Behind a 34 mm air motor sits a housing that holds two adjustable stops against 0.46 N m and carries an 18.5 mm switch drum; we build 20,000 a year. From the motor's rear face, a lever sweeps to 11.3 mm radius between 0.5 and 6.2 mm, and each stop is 10.9 mm high, starts at 0.5 mm, reaches 11.5 mm radius and is held from behind by an M3 bolt 8.3 mm from the axis, with a 6.3 × 1.2 mm disc and a 3 mm head, anywhere from 28 to 148 degrees on its side; a 6 mm shaft passes through the middle. The motor's rim has six notches, 7 mm wide and 3.6 mm deep, with round ends centred 15 mm from the axis, three of them free, at 0, 120 and 240 degrees, and in line with long M3 screws with 5 mm heads on a 14.5 mm radius, and the switch unit's face lies at 18 mm, sunk 0.6 mm out to 11.4 mm radius to clear the stops' bolt heads, with three tabs, 6.7 mm wide and 3.5 mm high, between those screws, each held by an M2.5 screw.

The stops bolt to a web 2.4 mm thick, whose front face lies 11.4 mm in. Two curved slots 3.2 mm wide give each bolt its 120 degrees. An M3 bolt at 1.1 N m pulls about 1,100/(0.2 × 3) = 1,830 N, so friction at 0.15 holds 275 N against the 0.46/0.0083 = 55 N that the lever's torque makes at the bolt's radius.

Curved slots, lugs and six notches would take long milling at this volume, so the ring is die-cast in A380. Only the three screw holes and three M2.5 threads are drilled. The bore is drafted 1.5 degrees and the outside 0.5.

Three lugs, 6.7 mm wide and 3.4 mm high, enter the free notches with 0.15 mm of play on each side and 0.2 mm left at their ends so the rims seat. Friction takes the torque: at 0.8 N m the three long screws press the rims together with 3 × 800/(0.2 × 3) = 4,000 N, which at 0.15 and a mean radius of 14.5 mm holds 8.7 N m. The lugs catch the ring if it slips. The ring is 17.9 mm long. The switch unit's tabs therefore rest on their notch floors, not on the rim.

The part in CadQuery (millimetres):

```python
"""Stopper ring. Origin on the face that meets the motor, Z toward the motor, so depths behind its rear face are negative; X through a lug."""

from math import cos, radians, sin, tan
import cadquery as cq

BODY_D = 34
BOLT_R = 14.5
RING_SCREW_AT, BODY_SCREW_AT = (0, 120, 240), (60, 180, 300)
NOTCH_W = 7
NOTCH_R = 15
M2_5 = 2.5
PITCH = {M2_5: 0.45}
ADJUSTER_L, RIM_GAP, RING_DRAFT = 18, 0.1, 0.5  # draft on the outside
LUG_W, LUG_H, RING_HOLE = 6.7, 3.4, 3.2
HEAD_NOTCH_W, HEAD_NOTCH_DEPTH, TAB_NOTCH_DEPTH = 6, 3, 3.5
RING_BORE_R, BORE_DRAFT, WEB_AT, WEB_T, WEB_HOLE = 11.6, 1.5, 11.4, 2.4, 6.8
COVER_THREAD_L, COVER_DRILL_L = 5.6, 6.6
STOP_R, STOP_SLOT_W, STOP_AT, STOP_TRAVEL = 8.3, 3.2, 28, 120


def slope(angle):
    return tan(radians(angle))


def polar(r, angle):
    return r * cos(radians(angle)), r * sin(radians(angle))


def revolved(points):
    """Half a section, as (radius, z), revolved about Z, with its seam between a lug and a notch."""
    return (
        cq.Workplane("XZ")
        .polyline(points)
        .close()
        .revolve(360, (0, 0, 0), (0, 1, 0))
        .rotate((0, 0, 0), (0, 0, 1), 30)
    )


def notches(width, centre_r, angles, plane):
    """Round-ended notches that open outward."""
    return (
        cq.Workplane(plane)
        .polarArray(centre_r + width / 2, angles[0], 360, len(angles))
        .slot2D(2 * width, width)
    )


def holes(diameter, angles, length):
    """Screw holes on the bolt circle, from behind the ring."""
    return (
        cq.Workplane("XY", origin=(0, 0, -ADJUSTER_L))
        .pushPoints([polar(BOLT_R, a) for a in angles])
        .circle(diameter / 2)
        .extrude(length)
    )


R = BODY_D / 2
RING_L = ADJUSTER_L - RIM_GAP
RING_MOUTH_R = RING_BORE_R + WEB_AT * slope(BORE_DRAFT)


def stop_slots(z):
    """The two curved slots along which the stop blocks are set."""
    sketch = cq.Workplane("XY", origin=(0, 0, z))
    inner, outer = STOP_R - STOP_SLOT_W / 2, STOP_R + STOP_SLOT_W / 2
    for start in (STOP_AT, -STOP_AT - STOP_TRAVEL):
        middle, end = start + STOP_TRAVEL / 2, start + STOP_TRAVEL
        start_x, start_y = polar(STOP_R, start)
        end_x, end_y = polar(STOP_R, end)
        start_dx, start_dy = polar(STOP_SLOT_W / 2, start - 90)
        end_dx, end_dy = polar(STOP_SLOT_W / 2, end + 90)
        sketch = (
            sketch.moveTo(*polar(outer, start))
            .threePointArc(polar(outer, middle), polar(outer, end))
            .threePointArc((end_x + end_dx, end_y + end_dy), polar(inner, end))
            .threePointArc(polar(inner, middle), polar(inner, start))
            .threePointArc((start_x + start_dx, start_y + start_dy), polar(outer, start))
            .close()
        )
    return sketch


drilled = True

back = WEB_AT + WEB_T
lugs = notches(LUG_W, NOTCH_R, RING_SCREW_AT, cq.Plane.XY()).extrude(LUG_H, taper=1).intersect(
    revolved([(0, 0), (R, 0), (R - LUG_H * slope(1), LUG_H), (0, LUG_H)])
)
bore = revolved([(0, -WEB_AT), (RING_BORE_R, -WEB_AT), (RING_MOUTH_R + LUG_H * slope(BORE_DRAFT), LUG_H), (0, LUG_H)])
part = (
    revolved([(0, 0), (R, 0), (R - RING_L * slope(RING_DRAFT), -RING_L),
              (RING_BORE_R + (RING_L - back) * slope(BORE_DRAFT), -RING_L), (RING_BORE_R, -back), (WEB_HOLE / 2, -back),
              (WEB_HOLE / 2 + WEB_T * slope(3), -WEB_AT), (0, -WEB_AT)])
    .union(lugs)
    .cut(bore)
    .cut(stop_slots(-back).extrude(WEB_T, taper=-3))
)
for width, depth, angles in ((HEAD_NOTCH_W, HEAD_NOTCH_DEPTH, RING_SCREW_AT), (NOTCH_W, TAB_NOTCH_DEPTH, BODY_SCREW_AT)):
    floor = cq.Plane(origin=(0, 0, depth - ADJUSTER_L), xDir=(1, 0, 0), normal=(0, 0, -1))
    part = part.cut(notches(width - 0.1, BOLT_R - width / 2, angles, floor).extrude(depth, taper=-1.5))
if drilled:
    part = (
        part.cut(holes(RING_HOLE, RING_SCREW_AT, 2 * ADJUSTER_L))
        .cut(holes(M2_5, BODY_SCREW_AT, TAB_NOTCH_DEPTH + COVER_THREAD_L))
        .cut(holes(M2_5 - PITCH[M2_5], BODY_SCREW_AT, TAB_NOTCH_DEPTH + COVER_DRILL_L))
    )

result = part
```
